In a furnace's retort, a fan of 296 mm diameter sucks gas out of a round basket, and this removable front makes it draw through the load instead of round it. The basket's shell has a 420 mm bore and a 2 mm wall; on its axis, the fan's blades reach full width at 95 mm radius and run 15 mm in front of the shell's edge, with a shaft end of 28 mm across reaching back to that edge. Two hooks, 6 mm thick, stand 194 mm above and below the axis, with noses 12 mm high that rise forward at 45°; the operator takes the front off by hand for every charge, it sees protective gas at up to 950 °C, and 15 are built a year.

It carries only itself, so thickness is a question of handling. At 2 mm, a ring of 424 mm outside and 200 inside weighs π × (212² − 100²) × 2 mm³, or 1.7 kg, which one hand lifts. It also leaves 13 mm to the blades. Stainless 310 stands the heat, and a flat laser-cut blank needs no forming or welding that could warp it.

The outside matches the shell, so the whole edge is covered. The 200 mm eye feeds the fan just where its blades reach full width, clears the shaft's end, and serves as the handhold.

Two slots of 8 × 16 mm take the hooks. They leave 1 mm on either side. In height, a 12 mm nose rising at 45° through 2 mm of sheet needs 14, so 2 are free. On that slope the front's own weight draws it against the shell, and no latch is needed.

The part in OpenSCAD (millimetres):

```openscad
// Guide front. Leads the gas to the fan's eye. It hangs on two hooks, and is lifted off by its eye to let the charge tray in

$fn = 360;

SIDES = [-1, 1];
GUIDE_R = 210;
GUIDE_T = 2;
GUIDE_EYE = 200;
HOOK_T = 6;
HOOK_TAIL_H = 32;
HOOK_NOSE_H = 12;
HOOK_R = GUIDE_R - HOOK_TAIL_H / 2;

// A rectangle with corner radius r.
module pad(w, h, r, at = [0, 0]) {
    translate(at)
        offset(r = r)
            square([w - 2 * r, h - 2 * r], center = true);
}

module ring(outer, inner) {
    difference() {
        circle(d = outer);
        circle(d = inner);
    }
}

module baffle() {
    linear_extrude(GUIDE_T)
        difference() {
            ring(2 * (GUIDE_R + GUIDE_T), GUIDE_EYE);
            for (s = SIDES)
                pad(HOOK_T + 2, HOOK_NOSE_H + 2 * GUIDE_T, 1, [0, s * HOOK_R]);
        }
}

baffle();
```
